Where the supply lead of a towel rail leaves the wall, this hollow stud carries both the lead and one standoff. Distances are from the front of a cover plate, positive toward the room.

- The plate is 1.9 mm thick with a 19.5 mm hole. Behind it lies a stainless 304 strap, also 1.9 mm, with a 14.2 mm hole. The strap holds this part.
- The lead slides in a nylon sleeve that snaps in from behind: 11 mm hole, 20 mm long, gripping a chamfered edge at the room end.
- The standoff's 21 mm square bore slides over it. An M5 set screw with a 45° point and 1 mm tip comes down at 10 mm; its tip ends 8 mm from this part's axis.
- Tightening must draw the standoff to the plate and hold it there.
- Load 130 N downward; damp air.
- 10,000 a year.

Everything here is concentric, so the part is turned and bored from bar. I choose stainless 304 because it is welded into a strap of the same steel.

From the back, a spigot 14 mm across and 1.9 mm long fills the strap's hole and locates the part for welding. The body then steps out to 19 mm. That shoulder rests on the strap, and the body passes through the plate and 16 mm beyond it.

In front of the plate is a waist 15 mm across. Its outer flank rises at 45° from 10 to 12 mm, where the set screw's point lies along it and pushes the standoff toward the plate. A 1.5 mm chamfer leads the standoff on.

The bore is 11 mm right through, which leaves a 2 mm wall at the waist. Overall length is 19.8 mm, to suit the sleeve, with a 0.5 mm chamfer at the room end for its snap.

The model, in CadQuery:

```python
"""Collar."""

import cadquery as cq

STANDOFF = 25
STANDOFF_WALL = 2
SET_SCREW, SET_SCREW_L, SET_POINT = 5, 6, 2  # ISO 4027 M5 x 6
SET_BACK, SET_PROUD = 10, 0.5  # from the standoff's wall end, and above its top
SPOOL_D, SPOOL_L, SPOOL_RIM, WAIST_D, SPOOL_LEAD = 19, 16, 3, 15, 1.5  # the collar's body; the spools in the rail's other three standoffs share its outline
COLLAR_BORE, SPIGOT_D, EDGE = 11, 14, 0.5  # its spigot stands in the strap
STANDOFF_BORE = STANDOFF - 2 * STANDOFF_WALL
SPOOL_DROP = (STANDOFF_BORE - SPOOL_D) / 2  # the set screw presses the collar onto the standoff's lower wall
SET_TIP_R = STANDOFF / 2 + SPOOL_DROP + SET_PROUD - SET_SCREW_L  # from the collar's axis
PLATE_T = 1.9


def waisted_outline():
    """(r, z) of the collar's body, from the rim at the plate to the free end; the set screw bears on the outer flank."""
    rim, waist = SPOOL_D / 2, WAIST_D / 2
    flank = SET_BACK + SET_SCREW / 2 - SET_POINT - (SET_TIP_R - waist)
    return [(rim, SPOOL_RIM), (waist, SPOOL_RIM + rim - waist), (waist, flank), (rim, flank + rim - waist),
            (rim, SPOOL_L - SPOOL_LEAD), (rim - SPOOL_LEAD, SPOOL_L)]


spigot = [(0, -2 * PLATE_T), (SPIGOT_D / 2, -2 * PLATE_T), (SPIGOT_D / 2, -PLATE_T), (SPOOL_D / 2, -PLATE_T)]
collar = (
    cq.Workplane("XZ")
    .polyline([*spigot, *waisted_outline(), (0, SPOOL_L)])
    .close()
    .revolve(360, (0, 0, 0), (0, 1, 0))
    .faces(">Z")
    .workplane(origin=(0, 0, SPOOL_L))
    .cskHole(COLLAR_BORE, COLLAR_BORE + 2 * EDGE, 90)
)

result = collar
```
